An aircraft's main leg swings on a tube that lies between two walls 696 mm apart. Measured from the front wall, the leg is welded on at 281 mm and the jack's crank at about 61 mm. At each end the tube holds a pressed-in bush, 44 mm outside and 36 mm long, with a 3 mm flange that bears on the wall with 0.2 mm of play. A fixed 35 mm pin reaches up to 44 mm in from the wall. The tube passes through the leg's round head, 90 mm across, which must keep at least 10 mm of steel on either side. The worst landing twists the tube between leg and crank by 23 kN·m and also bends it. The leg is welded first and then hardened to a yield of about 930 MPa. Four tubes are needed a year.

Torsion between leg and crank sizes this tube. The leg's head allows 70 mm outside; I take 66 mm, which leaves it about 12 mm of steel on either side. With a 30 mm bore, 23 kN·m makes a shear stress of about 425 MPa, equivalent to 740 MPa, or 0.8 of the yield. A 42 mm bore would raise that to about 0.9, with the bending still to be added. Strain gauges on the first leg must show how much that is.

The length is 696 - 2 × 3.2 = 689.6 mm. Each end has a 44 mm seat, 44 mm deep. That is 8 mm more than the bush needs, so the pin stops 3.2 mm short of the narrower bore.

I start from thick drawn tube of 42CrMo4, faced and bored, which hardens together with the leg. Welding and hardening pull the seats out of line, so they are ground in line afterwards.

The model, in build123d:

```python
"""Main trunnion tube. z runs aft from its front end, which lies 3.2 mm behind the front wall."""

from build123d import *

FRONT_T = 20
REAR_T = 12
FRONT_Y = 3109
REAR_Y = 3821
BOX_FROM = FRONT_Y + FRONT_T / 2
BOX_TO = REAR_Y - REAR_T / 2
NOSE_WALL_X = 164
NOSE_WALL_T = 8
MAIN_Y = 3400
TUBE_D = 66
BUSH_D = 44
BUSH_LONG = 36
BUSH_FLANGE = 3
TUBE_BORE = {"main": 30, "nose": 42}  # a main tube carries the wheel's side load to the jack in torsion
PAD_T = 12
NOSE_BAY_HALF = NOSE_WALL_X - NOSE_WALL_T / 2
TUBE_ENDS = {"main": (BOX_FROM - MAIN_Y, BOX_TO - MAIN_Y), "nose": (PAD_T - NOSE_BAY_HALF, NOSE_BAY_HALF - PAD_T)}


def turned(*profile):
    """A round piece about z, from its half section (radius, z) or (radius, z, chamfer)."""
    points = []
    for before, here, after in zip(profile[-1:] + profile[:-1], profile, profile[1:] + profile[:1]):
        at = Vector(*here[:2])
        points += [at + (Vector(*other[:2]) - at).normalized() * here[2] for other in (before, after)] if len(here) > 2 else [at]
    with BuildPart() as piece:
        with BuildSketch(Plane.XZ):
            Polygon(*points, align=None)
        revolve(axis=Axis.Z)
    return piece.part


def tube_long(leg):
    return TUBE_ENDS[leg][1] - TUBE_ENDS[leg][0] - 2 * (BUSH_FLANGE + 0.2)


leg = "main"

long, seat_end = tube_long(leg), BUSH_LONG + 8

result = turned((BUSH_D / 2, 0, 1), (TUBE_D / 2, 0, 1), (TUBE_D / 2, long, 1), (BUSH_D / 2, long, 1), (BUSH_D / 2, long - seat_end), (TUBE_BORE[leg] / 2, long - seat_end),
              (TUBE_BORE[leg] / 2, seat_end), (BUSH_D / 2, seat_end))
```
